The lower end of a hand lamp's tubular grip needs a closure that also carries the turning 12.7 mm spindle of a flex reel. From the base rim as datum, the tube is 53 mm outside in 0.6 mm sheet and flares outwards by 50° to an edge at about 27.4 mm radius and 1 mm height; a thrust washer of 13 × 19 mm bears at 12.1 mm, wound flex begins at 14.75 mm, and a crank hub turns on the outer side, reaching 24.6 mm from the axis below 3.8 mm and 22.2 mm up to about 9 mm. Cranking puts about 80 N sideways on the bearing, the washer presses with 15 N, the joint may not exceed 70 mm across, and 10,000 are made a year.

One pressing can be closure, bearing and seam. It is 0.6 mm DC01, drawn into a dish so that most of the crank hub sits inside the lamp's length. The floor's outer face is 14 mm from the rim, and its inner face, at 14.6 mm, just clears the flex. The wall leans 10° and the corner has a 2.5 mm radius on its middle line, which helps the draw.

A collar flanged from the centre hole is the bearing: 12.95 mm inside, for 0.25 mm of play on the greased spindle. It points away from the flex, so no edge can rub the braid, and its end is the face for the thrust washer. The straight part is 1.2 mm long, so 80 N gives 80 / (12.7 × 1.2) = 5.2 MPa.

The rim is curled round the tube's flare to 58 mm across. That holds the plate without screws and leaves a rounded edge for the hand.

The model, in CadQuery:

```python
"""Base plate."""

from math import copysign, cos, radians, sin
import cadquery as cq

SHEET = 0.6
BODY_D = 53
BASE_D = 58
SEAM, FLARE, CURL = 2.7, 50, 262  # width of the base's seam; angles of the body's flare and of the plate's curl over it
BASE_FLOOR, BASE_LEAN, DISH_R = 14, 10, 2.5  # the base's dish: outer face, taper of its wall, corner
BEARING_D, COLLAR_H, COLLAR_R = 12.95, 2.2, 1  # greased
BODY_R = (BODY_D - SHEET) / 2
CURL_R = (SEAM - SHEET) / 2
FLARE_R = ((BASE_D - SEAM) / 2 - BODY_R - (CURL_R - SHEET) * cos(radians(FLARE))) / (1 - cos(radians(FLARE)))
FLARE_AT = cq.Vector(BODY_R + FLARE_R, SEAM / 2 + (FLARE_R - CURL_R + SHEET) * sin(radians(FLARE)))


def radial(radius, angle):
    return cq.Vector(radius * cos(radians(angle)), radius * sin(radians(angle)))


def bent(start, heading, *moves):
    """Section of a sheet along a line of straights (length) and bends (radius, degrees to the left)."""
    at = cq.Vector(*start)
    path = [(at, heading)]  # the start, then the middle and the end of each move
    for move in moves:
        for _ in range(2):
            if isinstance(move, tuple):
                radius, angle = move
                side = copysign(90, angle)
                centre = at + radial(radius, heading + side)
                heading += angle / 2
                at = centre - radial(radius, heading + side)
            else:
                at = at + radial(move / 2, heading)
            path.append((at, heading))

    left = [(p + radial(SHEET / 2, a + 90)).toTuple()[:2] for p, a in path]
    right = [(p + radial(SHEET / 2, a - 90)).toTuple()[:2] for p, a in path]

    section = cq.Workplane("XZ").moveTo(*left[0])
    for i, move in enumerate(moves):
        if isinstance(move, tuple):
            section = section.threePointArc(left[2 * i + 1], left[2 * i + 2])
        else:
            section = section.lineTo(*left[2 * i + 2])
    section = section.lineTo(*right[-1])
    for i, move in reversed(list(enumerate(moves))):
        if isinstance(move, tuple):
            section = section.threePointArc(right[2 * i + 1], right[2 * i])
        else:
            section = section.lineTo(*right[2 * i])
    return section.close()


# Bearing collar, floor, wall down to the flare (its lower end is called top), and rim
seat = FLARE_R + SHEET
top = FLARE_AT - radial(seat, BASE_LEAN)
floor, collar = BASE_FLOOR + SHEET / 2, (BEARING_D + SHEET) / 2
wall = (floor - top.y - DISH_R * (1 - sin(radians(BASE_LEAN)))) / cos(radians(BASE_LEAN))
flat = top.x - wall * sin(radians(BASE_LEAN)) - DISH_R * cos(radians(BASE_LEAN)) - collar - COLLAR_R

result = bent(
    (collar, floor - COLLAR_H),
    90,
    COLLAR_H - COLLAR_R,
    (COLLAR_R, -90),
    flat,
    (DISH_R, BASE_LEAN - 90),
    wall,
    (seat, FLARE - BASE_LEAN),
    (CURL_R, CURL),
).revolve(360, (0, 0, 0), (0, 1, 0))
```
